This plate carries the heated tube block of a bench mixer round a 3 mm circle at up to 1,800 rpm, without turning. Sizes are from the centre and underside of its drive bearing, which is 24 mm across and 6 mm wide.

- Three rubber cups, 23 mm across and 6.5 mm high, open downward and level with the datum, at 47 mm radius and -90, 30 and 150 degrees. Each holds an idler's bearing; a 12 mm washer and screw head turn above it.
- Four 8 mm posts stand on top at (±32, ±50), with M3 screws from below.
- Two springs, 9 mm across, at (±47, 0) pull down with 44.5 N each on 3 × 18 mm cross pins, whose undersides lie 4 mm up.

The platform pulls sideways with 56 N, and a cup carries up to 55 N. Whatever circles must be balanced, so keep it light. Fixed pipes limit it to y = ±63. It runs dry. We build 1,500 a year.

The four bearing centres must match the cranks, and the plate must be light. I laser-cut the outline from 8 mm 6061 aluminium, which needs no tool at 1,500 a year, and bore all four seats in one set-up.

The seats set the thickness. The cups need 6.5 mm and leave a 1.5 mm shoulder; the drive bearing needs 6 mm and leaves 2 mm. A 16 mm opening over each cup clears the washer by 2 mm all round. The drive seat is 24.025 mm, which leaves a film for adhesive: the load turns with the crank, and a loose outer ring would creep.

Each spring passes through a 12 mm hole, 1.5 mm clear all round. Its pin lies in a groove 4 mm deep in the top face, so the spring's pull keeps it there.

The outline follows the bearings, springs and posts. A full 112 × 118 mm rectangle would weigh 108 g more and add 0.108 × 0.0015 × 188.5² = 5.8 N to the pull.

The part in build123d (millimetres):

```python
"""Orbit plate."""

from functools import cache
from math import cos, radians, sin
from build123d import *

DOWN = (Align.CENTER, Align.CENTER, Align.MAX)
FLIP = Rot(180, 0, 0)


def corners(a, b, x=0, y=0):
    return [(x + i * a, y + j * b) for i in (-1, 1) for j in (-1, 1)]


IDLERS = [(47 * cos(radians(a)), 47 * sin(radians(a))) for a in (-90, 30, 150)]
DRIVE_BEARING = (12, 24, 15.8)
BEARING_W = 6
IDLER_CLEAR, DRIVE_CLEAR, FIT = 16, 20, 0.025
DRIVE_SEAT = DRIVE_BEARING[1] + FIT
CUP_D = 23
CUP_H = 6.5
SEAT_LEAD = 0.4
SPRINGS = [(-47, 0), (47, 0)]
SPRING_HOLE = 12
ANCHOR_D, ANCHOR_L, ANCHOR_DEPTH = 3, 18, 4
ORBIT_T = 8
ORBIT_R = 5
ORBIT_HALF = [(10, -62), (38, -56), (38, -44), (19, -44), (19, -14), (56, -14), (56, 32), (38, 56), (26, 56), (14, 18)]
POSTS = corners(32, 50)


def bearing_seat(clear, d, depth):
    """Cuts a seat with its lead-in at each current place, down from z = 0."""
    CounterBoreHole(clear / 2, d / 2, depth)
    Cone(d / 2, d / 2 + SEAT_LEAD, SEAT_LEAD, align=DOWN, mode=Mode.SUBTRACT)


def spring_seat():
    """Cuts a spring's hole at each current place, and across it the groove in which its pin lies."""
    Hole(SPRING_HOLE / 2)
    Box(ANCHOR_D + 0.1, ANCHOR_L, ANCHOR_DEPTH, align=DOWN, mode=Mode.SUBTRACT)
    with GridLocations(0, ANCHOR_L, 1, 2):
        Cylinder(ANCHOR_D / 2 + 0.05, ANCHOR_DEPTH, align=DOWN, mode=Mode.SUBTRACT)


@cache
def make_orbit_plate():
    with BuildPart() as plate:
        with BuildSketch() as outline:
            Polygon(*ORBIT_HALF, *[(-x, y) for x, y in ORBIT_HALF[::-1]], align=None)
            fillet(outline.vertices(), ORBIT_R)
        extrude(amount=ORBIT_T)
        with Locations(FLIP):
            bearing_seat(DRIVE_CLEAR, DRIVE_SEAT, BEARING_W)
        with Locations([Pos(at) * FLIP for at in IDLERS]):
            bearing_seat(IDLER_CLEAR, CUP_D, CUP_H)
        with Locations([(*at, ORBIT_T) for at in SPRINGS]):
            spring_seat()
        with Locations(POSTS):
            Hole(1.7)
    return plate.part


result = make_orbit_plate()
```
